Dry housing for the controls of an underwater vehicle, hung under its deck. Forty a year; 300 m, tested at 4.5 MPa. Datum: centre of the open lower face; x to port, y aft, z up.

- Deck: four M6 screws from above at x = ±59, y = −120 and 150.
- Lid below, 40 mm deep, with 18 M4 screws at x = ±62, y = −160 to 160 in steps of 40. A duct lies 115 mm under the deck.
- Inside the roof: an 88 × 130 board centred at y = 50 and a 70 × 100 × 20 module at y = −85, M3 screws 78 × 120 and 60 × 90 apart; M4 earth screw at (−30, −25).
- Connectors on the starboard side at z = 28: 1/2-20 at y = 54, 7/16-20 at 85, 115 and 145. Aft: four 7/16-20 at x = ±13.5 and ±40.5, z = 24.
- Port side, z = 28: M10 × 1 test plug at y = 100, M6 anode at 130.
- Front: cover plate on four M4 at x = ±61, z = 6 and 58.

A cylinder would bear the pressure with less metal, but flat boards waste its room and it would hang lower. With the duct 115 mm down and 40 mm taken by the lid, a flat box 66 mm high fits.

It is milled from solid 6061-T6, without a weld or joint apart from the lid. The outside is 136 × 352 mm and the room 100 × 316 mm. The roof is 16 mm thick, which leaves the room 50 mm deep. Were its edges rigid, 12 mm would do: 0.5 × 4.5 × (100/12)² = 156 MPa at its edge under test, against a proof stress of about 275. But the sea also pushes the long walls in, and their lower rims are free. Unaided, they would bend the edge of a 12 mm roof with 4.5 × 60²/2 = 8100 N mm per mm, which is 8100 × 6/12² = 338 MPa. At 16 mm it is 4.5 × 58²/2 × 6/16² = 177 MPa, and the walls' thrust adds 4.5 × 66/16 = 19. The end walls and the lid's grip take a share that is not worked out, and not counted on. The extra 4 mm weigh 0.34 kg, so the designer of the vehicle's trim is asked to take off 0.37 kg of lead, which weighs as much in the sea.

The walls are 18 mm, because they do several jobs: they take the connectors' threads, the lid and deck screws, and an O-ring groove 2.65 mm wide and 1.6 mm deep inside the row of screws. All outer screw holes are blind, so only the connectors and the test plug pierce the wall.

The room's corners are rounded to 10 mm, which lets a stout cutter reach the full 50 mm depth. The body is hard anodised, with the earth land and the anode's seat and thread masked: the coating insulates, and an anode without bare contact protects nothing.

The part in CadQuery (millimetres):

```python
"""Pod."""

import cadquery as cq

SIDES = (-1, 1)

UNF, LINK_UNF = 11.11, 12.7  # 7/16-20 and 1/2-20 UNF, the threads of wet-mate bulkhead connectors
GLAND = 10
PITCH = {3: 0.5, 4: 0.7, 6: 1}
GROOVE_W = 2.65
GROOVE_H = 1.6
POD_W, POD_L, POD_H, POD_WALL, POD_ROOF = 136, 352, 66, 18, 16  # the roof also holds the long walls against the sea
POD_ROOM = (POD_W - 2 * POD_WALL, POD_L - 2 * POD_WALL)

# The faces of the pod; the z of each points into the work
BOTTOM = cq.Plane.named("XY")
CEILING = cq.Plane.named("XY", (0, 0, POD_H - POD_ROOF))
TOP = cq.Plane.named("YX", (0, 0, POD_H))
STARBOARD = cq.Plane.named("YZ", (-POD_W / 2, 0, 0))
PORT = cq.Plane.named("ZY", (POD_W / 2, 0, 0))
AFT = cq.Plane.named("XZ", (0, POD_L / 2, 0))
FORE = cq.Plane.named("ZX", (0, -POD_L / 2, 0))

POD_LID_SCREWS = [(s * 62, 40 * k) for s in SIDES for k in range(-4, 5)]
POD_MOUNTS = [(y, s * 59) for s in SIDES for y in (-120, 150)]
POD_LINK_PORT = (54, 28)
POD_SIDE_PORTS = [(y, 28) for y in (85, 115, 145)]
POD_AFT_PORTS = [(27 * k, 24) for k in (-1.5, -0.5, 0.5, 1.5)]
POD_TEST_PORT = (28, 100)
FASCIA_SCREWS = [(z, s * 61) for s in SIDES for z in (6, 58)]
CONTROL_BOARD, CONTROL_Y, BOARD_MARGIN = (88, 130), 50, 5
CONTROL_HOLES = [
    (a * (CONTROL_BOARD[0] / 2 - BOARD_MARGIN), CONTROL_Y + b * (CONTROL_BOARD[1] / 2 - BOARD_MARGIN))
    for a in SIDES
    for b in SIDES
]
MODEM_Y = -85
MODEM_HOLES = [(a * 30, MODEM_Y + b * 45) for a in SIDES for b in SIDES]
ROOM_CORNER, SEAL_LAND = 10, 4
ANODE_STUD = 8
POD_ANODE = (28, 130)
EARTH_THREAD = 6.5
POD_EARTH = (-30, -25)


def rounded_block(length, width, height, corner):
    return cq.Workplane("XY").box(length, width, height, centered=(True, True, False)).edges("|Z").fillet(corner)


def drilled(body, face, spots, d, depth):
    return body.cut(cq.Workplane(face).pushPoints(spots).circle(d / 2).extrude(depth))


def tapped(body, face, spots, d, depth):
    """A blind thread, with the tap drill three pitches deeper."""
    body = drilled(body, face, spots, d, depth)
    return drilled(body, face, spots, round(d - PITCH[d], 1), depth + 3 * PITCH[d])


def seal_track(length, width, wide, height):
    """The band of a lid's O-ring round a room of that length and width."""
    outer, inner = (
        rounded_block(length + 2 * out, width + 2 * out, height, ROOM_CORNER + out)
        for out in (SEAL_LAND + wide / 2, SEAL_LAND - wide / 2)
    )
    return outer.cut(inner)


pod = (
    rounded_block(POD_W, POD_L, POD_H, 2)
    .cut(rounded_block(*POD_ROOM, POD_H - POD_ROOF, ROOM_CORNER))
    .cut(seal_track(*POD_ROOM, GROOVE_W, GROOVE_H))
)
pod = drilled(pod, STARBOARD, [POD_LINK_PORT], LINK_UNF, POD_WALL + 5)
pod = drilled(pod, STARBOARD, POD_SIDE_PORTS, UNF, POD_WALL + 5)
pod = drilled(pod, AFT, POD_AFT_PORTS, UNF, POD_WALL + 5)
pod = drilled(pod, PORT, [POD_TEST_PORT], GLAND, POD_WALL)
pod = tapped(pod, BOTTOM, POD_LID_SCREWS, 4, 11)
pod = tapped(pod, FORE, FASCIA_SCREWS, 4, 9)
pod = tapped(pod, TOP, POD_MOUNTS, 6, 17)
pod = tapped(pod, CEILING, [POD_EARTH], 4, EARTH_THREAD)
pod = tapped(pod, PORT, [POD_ANODE], 6, ANODE_STUD + 1.5)
pod = tapped(pod, CEILING, CONTROL_HOLES + MODEM_HOLES, 3, 6.5)

result = pod
```
